- Fixes the cold end of a hot gas vessel, about 1 kg, inside a cylindrical housing, and leads heat from it into the housing: 0.4 W/K or more.
- Datum: the vessel's axis and its flat end face, 45 mm across.
- In that face: two M4 threads at x = ±4.5, 10 mm below the axis.
- Gas stubs, 5 mm across and 5 long, stand out of it on the axis and 17 mm to one side. Keep clear of both.
- The housing's inner flat lies 43 mm below the axis and is 20.9 mm wide. Two M3 screws come up through it, on the centreline, 11 and 20 mm in front of the end face.
- The joint runs at about 150 C, and must not creep or burn.
- 500 a year.

Two flat faces at a right angle call for a piece of stock angle: 40 × 25 × 5 mm in 6061-T6, sawn 20 mm wide and drilled.

Heat sets the section. From the M4 screws to the flat is 33 mm, through 20 × 5 mm of aluminium at 167 W/mK: 0.5 W/K. A bracket bent from 1.5 mm sheet would give only 0.15.

That is the metal alone, 2.0 K/W. The two joints, 340 mm² on the vessel and 480 mm² on the housing, add about 1.7 K/W if they are dry (3000 W/m²K). That leaves 0.27 W/K, which misses the 0.4. So both faces must get a thin coat of heat-conducting paste made for 200 C or more: 0.05 mm of it at 0.7 W/mK adds only 0.36 K/W, and the whole then gives 0.43 W/K.

The 40 mm leg ends 3 mm below the axis, 0.5 mm clear of the central stub. The other stub is 4.5 mm away from its side.

The M4 holes are 4.5 mm, which leaves some room to line the vessel up. The foot is thick enough to be tapped M3 right through, so the screws from outside need no nuts.

The model, in build123d:

```python
"""Base anchor. Fixes the vessel's cold end, and leads its heat into the housing, which keeps that end near 150 C.
Origin: the vessel's axis, in its end face; y points up, z out of the face."""

from build123d import *

M4_CLEAR = 4.5
FLAT_IN = 43  # the housing's inner flat, below the axis
ANCHOR_SCREWS = [(-4.5, -10), (4.5, -10)]
ANCHOR_H, ANCHOR_L, ANCHOR_T = 40, 25, 5
FOOT_W = 20
FOOT_HOLES = (11, 20)

with BuildPart() as anchor:
    with BuildSketch(Plane.YZ), Locations((-FLAT_IN, 0)):
        Rectangle(ANCHOR_H, ANCHOR_T, align=Align.MIN)
        Rectangle(ANCHOR_T, ANCHOR_L, align=Align.MIN)
    extrude(amount=FOOT_W / 2, both=True)
    with Locations([Location((0, -FLAT_IN, h), (90, 0, 0)) for h in FOOT_HOLES]):
        Hole(1.5, ANCHOR_T)  # M3
    with Locations(ANCHOR_SCREWS):
        Hole(M4_CLEAR / 2, ANCHOR_T)

result = anchor.part
```
